- One of two that hold a drone's reserve battery down in its tray. The pack is 156 mm long and weighs 880 g.
- Heights count from the tray's two screw seats, 94 mm to each side of the pack's middle, with M3 threads. The pack's top is at 33 mm.
- Foam pads, 30 x 14 mm, lie on the pack 62 mm to each side of its middle and work at a thickness of 4 mm.
- The aircraft's floor plate lies 4 mm above the seats. Its opening reaches 84.5 mm to each side of the middle; screw heads beyond that must stay under the plate.
- A parachute canister hangs at 42 mm.
- Worst load: the parachute opens with the aircraft upside down, at 165 m/s². That is 0.88 x 165 / 2 = 73 N for each.
- Number needed: 60 a year.

The shape follows from the gaps: up between pack and plate opening, across the foam, down again, and out under the plate. That is a hat with four bends, cut by laser from 2 mm sheet.

Two millimetres suit both ends. At the feet, sheet and a 1.65 mm button head make 3.65 mm, under the 4 mm allowed. Across the top, each pad pushes with 36.5 N, 32 mm inside the screw: at most 1,170 N mm / 9.3 mm³ = 125 MPa, against about 190 at yield.

The uprights stand 162 mm apart inside, 3 mm clear of the pack at each end, and 166 mm outside. The bridge's underside is at 37 mm, which sets the foam to 4 mm; its top at 39 mm clears the canister by 3. The width of 14 mm matches the pads.

5052-H32 takes the 2 mm inside radius without cracking; 6061-T6 would not. The feet have plain 3.4 mm holes.

The model, in build123d:

```python
"""Battery strap. Holds the pack in its pan."""

from collections import namedtuple
from build123d import *

PLATE = 2
PITCH = {2.5: 0.45, 3: 0.5, 4: 0.7, 5: 0.8, 6: 1}
CLEAR = {2.5: 2.9, 3: 3.4, 4: 4.5, 5: 5.5}
WALL = 2
PAN_SIZE = (216, 95, 12)
PAN_RIB = 3
BATTERY_SIZE = (156, 80, 36)
BATTERY_Z = -PLATE - PAN_SIZE[2] + WALL + PAN_RIB
STRAP_X = 94
STRAP_Z = -6
STRAP_W = 14
STRAP_T = 2
STRAP_R = 2
STRAP_IN = 81
PAD_SET = 4
HIGH = (Align.CENTER, Align.CENTER, Align.MAX)
UP = (0, 0, 1)
Bore = namedtuple("Bore", "at out d depth kind", defaults=["drill"])


def facing(point, out, along=None):
    return Location(Plane(tuple(point), x_dir=along, z_dir=tuple(out)))


def cut(bores):
    """Sinks holes into the part that is being built. A blind thread is drilled three pitches deeper."""
    for bore in bores:
        with Locations(facing(bore.at, bore.out)):
            Cylinder(bore.d / 2, bore.depth, align=HIGH, mode=Mode.SUBTRACT)
            if bore.kind == "blind tap":
                Cylinder((bore.d - PITCH[bore.d]) / 2, bore.depth + 3 * PITCH[bore.d], align=HIGH, mode=Mode.SUBTRACT)


def near(sketch, points):
    return [sketch.vertices().sort_by_distance((x, y, 0))[0] for x, y in points]


STRAP_H, STRAP_END = BATTERY_Z + BATTERY_SIZE[2] + PAD_SET - STRAP_Z, STRAP_X + 7

half = [(STRAP_END, 0), (STRAP_END, STRAP_T), (STRAP_IN + STRAP_T, STRAP_T), (STRAP_IN + STRAP_T, STRAP_H + STRAP_T)]
under = [(STRAP_IN, STRAP_H), (STRAP_IN, 0)]
both = lambda points: [(s * x, z) for s in (-1, 1) for x, z in points]
with BuildPart() as part:
    with BuildSketch(Plane.XZ) as side:
        Polygon(*half, *[(-x, z) for x, z in half[::-1]], *[(-x, z) for x, z in under[::-1]], *under, align=None)
        fillet(near(side, both([half[2], under[0]])), STRAP_R)
        fillet(near(side, both([half[3], under[1]])), STRAP_R + STRAP_T)
    extrude(amount=STRAP_W / 2, both=True)
    cut(Bore((x, 0, STRAP_T), UP, CLEAR[3], STRAP_T) for x in (-STRAP_X, STRAP_X))

result = part.part
```
